- Holds an O-ring in the underside of a compressor's check plate. Air rushes past each time the valve opens, and must not pull the ring out.
- Datum: the plate's lower face, z up. The plate has a round recess, 39.6 mm across and 1.5 deep, with an M5 thread in its middle.
- The O-ring is 35 mm inside with a 2 mm cord. It must stand out below the plate to seal on a flat seat.
- The seat has a 32 mm hole under the plate. What hangs below z = 0 has to fit in there and leave at least 578 mm² for the air.
- The screw is an M5 x 12 with a 9.5 mm button head, put in from below. At least 7 mm of it should be in the plate.
- The air may carry water and oil. 3,000 a year are needed.

The O-ring needs a groove that is narrower at its mouth than the cord. Cut into one piece, that would be an awkward undercut. A bevelled disc in a plain recess gives the same shape, and the ring is simply laid in before the disc.

The disc is 36 mm across at its lower face and 32 at the top. The groove is then 3.8 mm wide inside and 1.8 at its mouth, too narrow for the 2 mm cord. The hole is 5.1 mm, so the disc can shift by only 0.05. A usual 5.5 mm hole would allow 0.25 and open the mouth to 2.05 on one side. The fillet under the screw's head can be up to 5.7 mm across, though, 0.6 more than the hole. On a sharp edge the head would ride on that fillet and not lie flat on the hub, so the hole's lower mouth has a 45° chamfer to 6 mm across.

It is 1.5 mm thick, flush with the plate. A 0.3 mm land keeps the rim from being a knife edge against the rubber.

I turn it from brass, which doesn't rust. The 16 x 3 hub is gripped while the bevel is cut. It leaves 603 mm² of the seat's hole free, and 7.5 mm of screw in the plate.

CAD program (FreeCAD, mm):

```python
"""Check disc."""

import FreeCAD as App
import Part
from FreeCAD import Vector

FINE_EDGE = 0.3
PLATE_RECESS_DEEP = 1.5
DISC_D, DISC_ROOT, DISC_HUB_D, DISC_HUB_H, DISC_BORE = 36, 32, 16, 3, 5.1  # its bevel and the recess make a dovetail for the O-ring
DISC_MOUTH = 6  # the hole's chamfer clears the fillet under the screw's head


def barrel(d, low, high, top_d=None):
    """Makes a round step about z; with top_d it is a cone."""
    if top_d is None:
        return Part.makeCylinder(d / 2, high - low, Vector(0, 0, low))
    return Part.makeCone(d / 2, top_d / 2, high - low, Vector(0, 0, low))


disc = barrel(DISC_HUB_D, -DISC_HUB_H, 0).multiFuse([
    barrel(DISC_D, 0, FINE_EDGE),
    barrel(DISC_D, FINE_EDGE, PLATE_RECESS_DEEP, top_d=DISC_ROOT),
])
disc = disc.cut(barrel(DISC_BORE, -DISC_HUB_H, PLATE_RECESS_DEEP)).removeSplitter()
disc = disc.cut(barrel(DISC_MOUTH, -DISC_HUB_H, 1 - DISC_HUB_H, top_d=DISC_MOUTH - 2))  # at 45 degrees, until it runs out in the hole

result = disc
Part.show(result)
```
